Deck that carries the fan inside a ceiling unit. Datum: wheel axis on the deck's top face; x across, y along.
- Hangs under two rails, from x ±236 outward, with M5 threads at (±250, ±65) and (±250, ±270).
- Goes in from below through an opening 525 wide.
- Motor and wheel, 5 kg, 1350 rpm, stand on four mounts with M4 studs at (±70, ±70). A cross beam 170 wide below the deck shares these and the inner M5 holes, and takes most of the weight.
- Two tongues, 2.28 x 14, hang through at x ±88 and need 2 free all round.
- Two upright air guides have five tabs each, 5 x 1.21, at radius 220 about (12, 20), at −95, −70, −45, −20 and 5°; the second set is turned 180° about the axis.
- Cable clips: M4 at (53.5, 155) and (53.5, 235).
- Air falls past both ends; leave 80 or more before y ±390.
- 1,500 a year; light.

The deck holds the guides and closes the space under the wheel, while the beam takes the weight. Sheet of 1.52 mm in 5052 aluminium is therefore enough, at about 1.34 kg.

It is 520 mm wide, so it passes the 525 mm opening and still reaches 10 mm beyond the screws at x ±250. Its length of 600 mm covers the guides and the outer screws, and leaves 90 mm for the air before y ±390 at each end. Both short ends are folded down by 20 mm, which keeps these free edges straight across the housing.

The tongue slots are 6.3 x 18 mm, which gives 2 mm of play on every side. The guides' tabs enter round 5.5 mm holes, which a stock punch makes and a plug weld fills. The M5 holes are 5.5 mm and the M4 holes 4.5 mm.

All holes are punched on a turret press before the two bends.

The part in CadQuery (millimetres):

```python
"""Motor plate."""

import math

import cadquery as cq

THICK = 1.52
HEAVY = 2.28
M4_CLEAR = 4.5
M5_CLEAR = 5.5
GUIDE_R = 220
GUIDE_CENTRE = (12, 20)
GUIDE_TABS = (-95, -70, -45, -20, 5)
TAB_HOLE = 5.5
BUFFER_PITCH = 140
SNUB_W = 14
SNUB_X = 88
SNUB_PLAY = 2
DECK_W = 520
DECK_L = 600
DECK_LEG = 20
DECK_SCREW_X, BEAM_SCREW_Y, DECK_SCREW_Y = 250, 65, 270
LEAD_X = 42
CLIP_Y = (155, 235)
CLIP_REACH = 11.5

GUIDE_HOLES = [
    (
        side * (GUIDE_CENTRE[0] + GUIDE_R * math.cos(math.radians(a))),
        side * (GUIDE_CENTRE[1] + GUIDE_R * math.sin(math.radians(a))),
    )
    for side in (1, -1)
    for a in GUIDE_TABS
]
CLIP_SCREWS = [(LEAD_X + CLIP_REACH, y) for y in CLIP_Y]


def channel(length, width, leg, t):
    """Along x; its back lies on z = 0 and its legs point down."""
    outside = (
        cq.Workplane("XY", origin=(0, 0, -leg))
        .box(length, width, leg, centered=(True, True, False))
        .faces(">Z").edges("|X").fillet(2 * t)
    )
    inside = (
        cq.Workplane("XY", origin=(0, 0, -leg))
        .box(length, width - 2 * t, leg - t, centered=(True, True, False))
        .faces(">Z").edges("|X").fillet(t)
    )
    return outside.cut(inside)


result = (
    channel(DECK_W, DECK_L, DECK_LEG, THICK)
    .faces(">Z").workplane(origin=(0, 0, 0))
    .rarray(BUFFER_PITCH, BUFFER_PITCH, 2, 2).hole(M4_CLEAR)
    .pushPoints([(-SNUB_X, 0), (SNUB_X, 0)])
    .rect(round(HEAVY + 2 * SNUB_PLAY, 1), SNUB_W + 2 * SNUB_PLAY)
    .cutThruAll()
    .rarray(2 * DECK_SCREW_X, 2 * BEAM_SCREW_Y, 2, 2).hole(M5_CLEAR)
    .rarray(2 * DECK_SCREW_X, 2 * DECK_SCREW_Y, 2, 2).hole(M5_CLEAR)
    .pushPoints(GUIDE_HOLES).hole(TAB_HOLE)
    .pushPoints(CLIP_SCREWS).hole(M4_CLEAR)
)
```
